Design the case that carries a frameless motor behind a robot joint's gear. Zero is the gear's rear face; plus runs to the rear.

- Gear ring: 85 mm across; its last 4.75 mm is free to locate on. Eight M4 screws on a 75 mm circle, from 14°, reach 8 mm past zero; four 4 mm dowels on that circle, from 36.5°, reach 2.5 mm.
- Shaft seal 30 × 37 × 4 at zero; bearing 30 × 42 × 7 at 6.5 mm, with a 2 mm wave washer in front.
- Stator: 85 × 16 mm from 15 mm, bonded in; windings, 79.6 mm across, stand out 5.5 mm at both ends. Its heat must get out.
- Rear plate: seats at 39.5 mm, with an 85 mm pilot; four M3 on a 91 mm circle, from 0°.
- The housing slides over: 92 mm free between its lugs, 100 mm at 0° and every 90°.
- 9,000 a year.

Gear, shaft and stator must run on one axis, and the stator's heat has to leave through the wall. A die-cast A380 cup does both at this volume, with turned seats.

The first chucking, from the front, cuts the gear's pilot, the seal seat and the bearing seat, together with a true band outside, 89.2 mm across. The second chucking grips that band to bore the stator's seat, so the rear end follows the front.

The wall round the stator is about 2.5 mm. The floor is only 4 mm thick, so bosses rise to 8.5 mm to give the gear screws their full thread and still clear the windings by 1 mm.

Four lobes carry the rear plate's M3 threads. They stand out to 97.4 mm, but at 0° and every 90°, where they pass between the housing's lugs.

The model, in build123d:

```python
"""Large motor case. The stator is bonded in; the gear screws come from the output end, so the motor comes off as a whole.
The gear's rear face, the brief's zero, lies at z = 52 here; the rear is up."""

import math
from build123d import *

LEAD = 0.4
SLIP = 0.02
SNUG = 0.005
UNDERSIZE = 0.01  # of the reamer, where a dowel is to sit fast
STOCK = 0.5  # machining stock on die castings
PITCH = {2: 0.4, 2.5: 0.45, 3: 0.5, 4: 0.7, 5: 0.8, 6: 1}
JOINT = dict(
    size=("Large", "Small"),
    # housing and cap
    r=(58, 39), top=(138, 101), branch_z=(74, 54), side=(64, 48), blend=(4, 5),
    cap_screw=(3, 2.5), cap_screw_r=(52.5, 34.5), cap_bevel=(10, 7.5), cap_sink=(6, 5),
    # inside of the housing
    bore=(54.5, 36), lip_seal_r=(56.5, 37.5), lip_seal_w=(4, 2.5), ledge_t=(8, 6), ledge_r=(50.5, 32.5),
    cap_spigot=(55.7, 36.7), cast_bore=(55.2, 36.5), rib=(3.5, 2.6), window_r=(53.2, 34.5), window_half=(44, 28), boss=(4, 3.2),
    # bolt circle of output flange and gear case lugs
    count=(8, 6), screw=(4, 3), screw_r=(49.5, 32), lug_at=(14, 26), lug_w=(21, 13), lug_z=(10, 6.5), lug_t=(9, 7), housing_screw_l=(16, 12),
    flange_r=(54, 35.5), flange_top=(5, 3), flange_screw_l=(16, 10), tap_deep=(10, 7), dowel=(4, 3), dowel_l=(10, 8), lug_dowel_r=(51, 33.4),
    # cable tube, with its seal and bearing in the motor shaft
    pilot_r=(10, 5.5), tube_r=(8.5, 5), tube_bore=(7.5, 4), tube_seal_r=(11.5, 7), tube_ball_r=(11.5, 7.5),
    # crossed roller bearing and strain wave gear, sizes 25 and 14
    cross_r=(42.5, 26), cross_w=(15, 10), roller_r=(29.5, 15.5), roller=(4, 2.5), cross_seal_r=(32, 17), cross_seal_w=(2, 1.4),
    cup_l=(22, 18.5), cup_r=(31.5, 17.7), cup_boss=(20, 11.5), cup_boss_t=(4, 2.5), cup_screw=(6, 3), cup_screw_r=(15, 8.5), cup_screw_l=(25, 16),
    cup_dowel=(4, 2), cup_dowel_r=(17, 9.7), cup_dowel_l=(24, 16), pin_undersize=(UNDERSIZE, 0),
    cam_r=(14, 8.5), nose=(4.5, 3.5), clip_r=(13.3, 8.1), clip_t=(1.5, 1), clip_w=(3.2, 2.3),  # DIN 471, 28 and 17
    spline_r=(42.5, 25), spline_w=(10, 6), gear_screw_r=(37.5, 22), gear_screw_l=(50, 35), gear_thread=(8, 5),
    flange_window=(11, 14), flange_window_at=(31.5, 36), gear_ring=(66, 38), gear_cord=(1, 0.6), spline_dowels=(4, 0),
    # motor, its case, shaft and bearings
    case_r=(45, 28), floor_t=(4, 2.5), stack_z=(67, 48), stack=(16, 8), end_turns=(5.5, 4), stator_r=(42.5, 25), stator_rim=(2.2, 1.6),
    stator_bore=(31.5, 17.5), rotor_bore=(25.5, 13), journal=(15, 10), ball_r=(21, 13.5), ball_w=(7, 4), seal_r=(18.5, 12.5), seal_w=(4, 3),
    shoulder=(16.3, 11), shaft_end=(14, 9.5), shaft_bore=(10.5, 6.25), flat=(1, 0.5), washer_h=(2, 1.4), washer_t=(0.5, 0.3), washer_bore=(17.5, 11.6),
    # the fixed rear bearing: its retainer, and its snap ring, SW 30 and SW 20
    lip_r=(19.5, 12.5), retainer_r=(29, 17.4), retainer_t=(2, 1.5), retainer_screw=(3, 2), retainer_screw_r=(25.5, 15.5), retainer_screw_l=(8, 6),
    snap_r=(14.5, 9.6), snap_t=(1.5, 1.2), snap_w=(2.3, 1.75), snap_groove=(1.6, 1.5),
    # rear plate, brake, encoders and board
    plate_top=(95, 65), plate_t=(5, 4), pin=(3, 2.5), pillar_r=(45.5, 27.7), pillar_l=(25, 19), pillar_stud=(8, 6), pillars=(4, 3), pillar_at=(0, 72), lobe=(3.2, 2.8),
    brake_r=(36, 21), brake_l=(17, 11), brake_screw_r=(32, 18), brake_screw_l=(18, 12), motor_ring=(27, 19), output_ring=(20, 12.5),
    pole_pairs=({"motor": 64, "output": 46}, {"motor": 44, "output": 28}),
    board_r=(45, 28.5), board_dowel=(3, 2), board_dowel_r=(39.5, 22.5), board_dowel_l=(35, 26), motor_at=(120, 125), brake_at=(305, 280), lead_notch=(7, 6),
    side_tie=((35.5, 15), (21.5, 10.5)), middle_tie=(13.5, 9.5), tie_slot=((5, 2), (3.5, 1.5)), tie_bridge=(4, 3),
    # the board's power sockets: the middle of the pins, and the way of the mouth
    middle_plug=((20, 29.5, 180), (16.5, 17, 180)), side_plug=((28, -20, 90), (14.5, -15.5, 90)), motor_plug=((-29, -20, 90), (-18.8, -13, 90)),
)
CAP_T = 2.5
PLATE_PILOT, READ_HEAD, READ_GAP, RING_STEP = 1.5, 0.9, 0.4, 0.25  # the read head is a DFN-16 to JEDEC MO-229
ENCODER_BOARD_T = 0.8
SOLDER = 0.05
TUBE_BALL_W = 4
HUB_GAP = 0.6
POLE = 1.28
TRACK_GAP = 3.6
RING_DISC = 1
RING_GAP = 0.5
SPLINE_DOWEL = 4
LUG_DOWEL_AT = 135
LARGE, SMALL = (type("Joint", (), {name: pair[i] for name, pair in JOINT.items()}) for i in (0, 1))
for j in (LARGE, SMALL):  # heights that follow from these
    j.rim = j.top - CAP_T
    j.lug_middle = j.lug_at - (j.lug_at - LUG_DOWEL_AT) % (360 / j.count) / 2
    j.ledge_z = j.lug_z + j.lug_t
    j.cup_z = j.flange_top + j.cross_w
    j.spline_z = j.cup_z + j.cup_l
    j.floor_z = j.spline_z + j.spline_w
    j.nose_z = j.spline_z - j.nose
    j.skirt = j.spline_w / 2 - 0.25
    j.gear_seat = j.floor_z + j.gear_thread - j.gear_screw_l
    j.washer_z = j.floor_z + j.seal_w + 0.5
    j.front_z = j.washer_z + j.washer_h
    j.retainer_z = j.stack_z + j.stack + HUB_GAP
    j.rear_z = j.retainer_z + j.retainer_t
    j.snap_z = j.rear_z + j.ball_w
    j.plate_z = j.plate_top - j.plate_t
    j.case_top = j.plate_z + PLATE_PILOT
    j.brake_top = j.plate_top + j.brake_l
    j.hub_top = j.brake_top - 6
    j.hub_r = j.shaft_end + 1.75
    j.board_z = j.plate_top + j.pillar_l
    j.encoder_board_z = j.board_z - SOLDER - ENCODER_BOARD_T
    j.head_z = j.encoder_board_z - SOLDER
    j.ring_top = j.head_z - READ_HEAD - READ_GAP
    j.web_z = j.brake_top + RING_GAP
    j.shaft_top = j.ring_top - RING_DISC - RING_GAP
    j.tube_ball_z = j.web_z - HUB_GAP - TUBE_BALL_W
    j.pin_oversize = UNDERSIZE - j.pin_undersize  # no reamer is under 2, so the 2 mm dowels are oversize instead
    j.ring_bore = {"motor": j.shaft_end, "output": j.tube_r - RING_STEP}
    j.track = {name: pairs * POLE / math.pi - TRACK_GAP / 2 for name, pairs in j.pole_pairs.items()}  # between the master and the nonius track
ON, UNDER = (Align.CENTER, Align.CENTER, Align.MIN), (Align.CENTER, Align.CENTER, Align.MAX)
CUT = Mode.SUBTRACT


def polar(r, angle, z=0):
    return Vector(r * math.cos(math.radians(angle)), r * math.sin(math.radians(angle)), z)


def broken(corners):
    """Corners (r, z) as they are; (r, z, c) is chamfered by c."""
    points = []
    for i, (r, z, *c) in enumerate(corners):
        for other in (corners[i - 1], corners[(i + 1) % len(corners)]) if c else ():
            share = c[0] / math.dist((r, z), other[:2])
            points.append((r + (other[0] - r) * share, z + (other[1] - z) * share))
        points += [] if c else [(r, z)]
    return points


def section(*corners, plane=Plane.XZ):
    """Half the section of a round body, through corners (r, z)."""
    with BuildSketch(plane) as half:
        with BuildLine():
            Polyline(*broken(corners), close=True)
        make_face()
    return half.sketch


def to_axis(corners, plane=Plane.XZ):
    """The section between a contour and the axis."""
    return section((0, corners[0][1]), *corners, (0, corners[-1][1]), plane=plane)


FLIP = Rot(180, 0, 0)


def circle_of(r, count, start=0, z=0):
    return [Location(polar(r, start + 360 / count * i, z), (0, 0, start + 360 / count * i)) for i in range(count)]


def run_out(d):
    return 3 * PITCH[d]


def tapped(d, deep):
    """A blind thread, with the tap drill's run-out and point."""
    core, end = (d - PITCH[d]) / 2, deep + run_out(d)
    with BuildPart() as hole:
        revolve(to_axis([(d / 2, 0), (d / 2, -deep), (core, -deep), (core, -end), (0.01, -end - 0.6 * core)]))
    return hole.part


REAM_STOCK = 0.1
REAM_RUN_OUT = 1


def reamed(d, deep):
    """A blind pin hole, with the drill's run-out and point."""
    core, end = d / 2 - REAM_STOCK, deep + REAM_RUN_OUT
    with BuildPart() as hole:
        revolve(to_axis([(d / 2, 0), (d / 2, -deep), (core, -deep), (core, -end), (0.01, -end - 0.6 * core)]))
    return hole.part


def spline_dowels(j, z=0):
    return circle_of(j.gear_screw_r, j.spline_dowels, j.lug_at + 180 / j.count, z)


def gear_holes(j, z=0):
    return circle_of(j.gear_screw_r, j.count, j.lug_at, z)


def pillar_holes(j, z=0):
    return circle_of(j.pillar_r, j.pillars, j.pillar_at, z)


LOBE_L, PILLAR_THREAD, BAND_L, BAND_CUT = 16, 7, 11.5, 0.4


def motor_case_casting(j):
    low, top, floor, boss_top = j.floor_z - j.skirt - STOCK, j.case_top + STOCK, j.floor_z + j.floor_t, j.front_z + j.ball_w
    wall, boss, eye = j.stator_r - j.stator_rim, j.ball_r + 3, j.seal_r - STOCK
    with BuildPart() as cup:
        revolve(section(
            (j.case_r + 0.3, top), (j.case_r - 0.1, low), (j.spline_r - STOCK, low), (j.spline_r - STOCK - 0.3, j.floor_z - STOCK),
            (eye - 0.3, j.floor_z - STOCK), (eye, j.washer_z + STOCK), (j.ball_r - STOCK - 0.3, j.washer_z + STOCK), (j.ball_r - STOCK, boss_top),
            (boss, boss_top), (boss + 0.4, floor, 1), (wall - 0.5, floor, 1), (wall, j.stack_z + STOCK), (j.stator_r - 0.9, j.stack_z + STOCK), (j.stator_r - 0.3, top)))
        with Locations(*gear_holes(j, floor)):
            Cone(j.screw + 0.3, j.screw, j.gear_thread + 0.5 - j.floor_t, align=ON)
        with BuildPart() as lobes:
            with Locations(*pillar_holes(j, top)):
                Cone(j.lobe - 0.25, j.lobe, LOBE_L, align=UNDER)
            Hole(j.stator_r + 1)
    return cup.part


def motor_case_contours(j):
    """From the front, in one chucking: a true band outside, the circular spline's pilot, and the seats of seal and front bearing. Then, held by the band: the stator's seat."""
    face, boss_top = j.floor_z - j.skirt, j.front_z + j.ball_w
    band = [(j.case_r - BAND_CUT - LEAD, face), (j.case_r - BAND_CUT, face + LEAD), (j.case_r - BAND_CUT, face + BAND_L), (j.r, face + BAND_L)]
    front = [(j.r, face), (j.spline_r, face, LEAD), (j.spline_r, j.floor_z), (j.seal_r, j.floor_z, LEAD), (j.seal_r, j.washer_z + 1)]
    seat = [(j.ball_r + SNUG, j.washer_z), (j.ball_r + SNUG, boss_top - LEAD), (j.ball_r + SNUG + LEAD, boss_top)]
    rear = [(j.r, j.case_top), (j.stator_r + SLIP, j.case_top, LEAD), (j.stator_r + SLIP, j.stack_z), (j.stator_bore, j.stack_z)]
    return band, front, seat, rear


def gear_tap(j):
    return j.gear_thread + 3.5 * PITCH[j.screw]


L = LARGE
j = L

band, front, seat, rear = motor_case_contours(j)
with BuildPart() as case:
    add(motor_case_casting(j))
    revolve(section(*band, front[0]), mode=CUT)
    for contour in ([(j.r, 0), *front], seat, [(j.r, j.top), *rear]):
        revolve(to_axis(contour), mode=CUT)
    for thread, holes in ((tapped(j.screw, gear_tap(j)), [hole * FLIP for hole in gear_holes(j, j.floor_z)]), (tapped(j.pin, PILLAR_THREAD), pillar_holes(j, j.case_top))):
        with Locations(*holes):
            add(thread, mode=CUT)
    if j.spline_dowels:
        pin_hole = reamed(SPLINE_DOWEL, j.floor_t + 1)
        with Locations(*[hole * FLIP for hole in spline_dowels(j, j.floor_z)]):
            add(pin_hole, mode=CUT)

result = case.part
```
